A turret under the head of our hardness tester swings the diamond away and an objective into its place, and has to repeat that to microns. This part holds the turret's two bearings on the steel head plate. Origin: turret axis, on the plate's top; x points to the rear, y to the left.

- Bearings 6901 (12 x 24 x 6): the outer rings and the spacer between them fill z = 2 to 30. The inner rings, 16 mm across, turn with the shaft.
- A cap, 29 mm square, must clamp the outer rings from above with M3 screws at (±11, ±11).
- Head plate: M5 threads at (0, ±20). Dowels of 3 mm stand 4 mm proud at (-9, -20) and (9, 20).
- Neighbours: the optics begin at x = -20. The turret motor, 42.3 mm square with 4.5 mm chamfers, is centred at (34.4, 47.4).

The turret weighs about 0.8 kg. Its belt pulls with 20 N at z = 45. Quantity: 400 a year.

Repeating to microns depends on both bearings sharing one axis, so one block holds them and its 24 mm bore is cut in a single pass. The loads are small, so 6061 aluminium serves, milled from a block.

The bore stops 2 mm above the plate. The lip left there has a 21 mm hole, which supports the lower outer ring by 1.5 mm all round and stays clear of the turning inner ring.

The block is 29.7 mm high. The upper ring therefore stands 0.3 mm proud, and the cap always clamps the rings before it could touch the block.

The plan is 29 x 52 mm, with 4 mm corner radii. The width leaves 2.5 mm of wall beside the bore and stays clear of the optics. The length takes the two M5 screws, in counterbores 9.5 mm wide and 5.5 deep, and the rounded corner passes the motor's chamfer.

One dowel enters a round hole. The other enters a slot, 5 x 3.02 mm, that points at the first, so a small error in their distance doesn't jam the seat.

The model, in CadQuery:

```python
"""Turret seat."""

import math

import cadquery as cq

PITCH = {2: 0.4, 2.5: 0.45, 3: 0.5, 4: 0.7, 5: 0.8, 6: 1, 8: 1.25, 10: 1.5, 12: 1.75}
CLEAR = {2: 2.4, 2.5: 2.9, 3: 3.4, 4: 4.5, 5: 5.5, 6: 6.6}
DOWEL_D = 3
DOWEL_L = 10
DOWEL_SLOT = (5, 3.02)  # for the second dowel of a wide pair, so that their distance may stray


def grid(xs, ys):
    return [(x, y) for x in xs for y in ys]


PLATE_T = 6
BEARING_TOP, SEAT_SCREWS, TURRET_BEARING = 30, grid([0], (-20, 20)), (12, 24, 6)  # bearing 6901
BEARING_NIP = 0.3  # the outer rings stand so far out of the seat, more than their widths stray, so that the cap always clamps them
SEAT_H = BEARING_TOP - BEARING_NIP
SEAT_SIZE = (29, 52)
SEAT_LIP = 2
BEARING_CAP_SCREWS = grid((-11, 11), (-11, 11))
SEAT_SUNK, SEAT_COUNTERBORE, SEAT_DOWELS = 5.5, 9.5, [(-9, -20), (9, 20)]

dowel_depth = DOWEL_L - PLATE_T + 1
(x1, y1), (x2, y2) = SEAT_DOWELS
slot_angle = math.degrees(math.atan2(y2 - y1, x2 - x1))  # the slot points at the first dowel

seat = (
    cq.Workplane("XY")
    .box(*SEAT_SIZE, SEAT_H, centered=(True, True, False))
    .edges("|Z")
    .fillet(4)
)

# Bearing seat, cap threads and seat screws, from the top
seat = (
    seat.faces(">Z")
    .workplane(origin=(0, 0, 0))
    .cboreHole(TURRET_BEARING[1] - 3, TURRET_BEARING[1], SEAT_H - SEAT_LIP)
    .pushPoints(BEARING_CAP_SCREWS)
    .cboreHole(3 - PITCH[3], 3, 7, depth=7 + 1.5 * PITCH[3])  # drilled a pitch and a half deeper
    .pushPoints(SEAT_SCREWS)
    .cboreHole(CLEAR[5], SEAT_COUNTERBORE, SEAT_SUNK)
)

# Dowel seats, from the bottom
seat = (
    seat.copyWorkplane(cq.Workplane("XY"))
    .pushPoints(SEAT_DOWELS[:1])
    .circle(DOWEL_D / 2)
    .cutBlind(dowel_depth)
    .pushPoints(SEAT_DOWELS[:1])
    .circle((DOWEL_D - 0.2) / 2)
    .cutBlind(dowel_depth + 0.6)  # drilled a little deeper
    .pushPoints(SEAT_DOWELS[1:])
    .slot2D(*DOWEL_SLOT, slot_angle)
    .cutBlind(dowel_depth)
)

result = seat
```
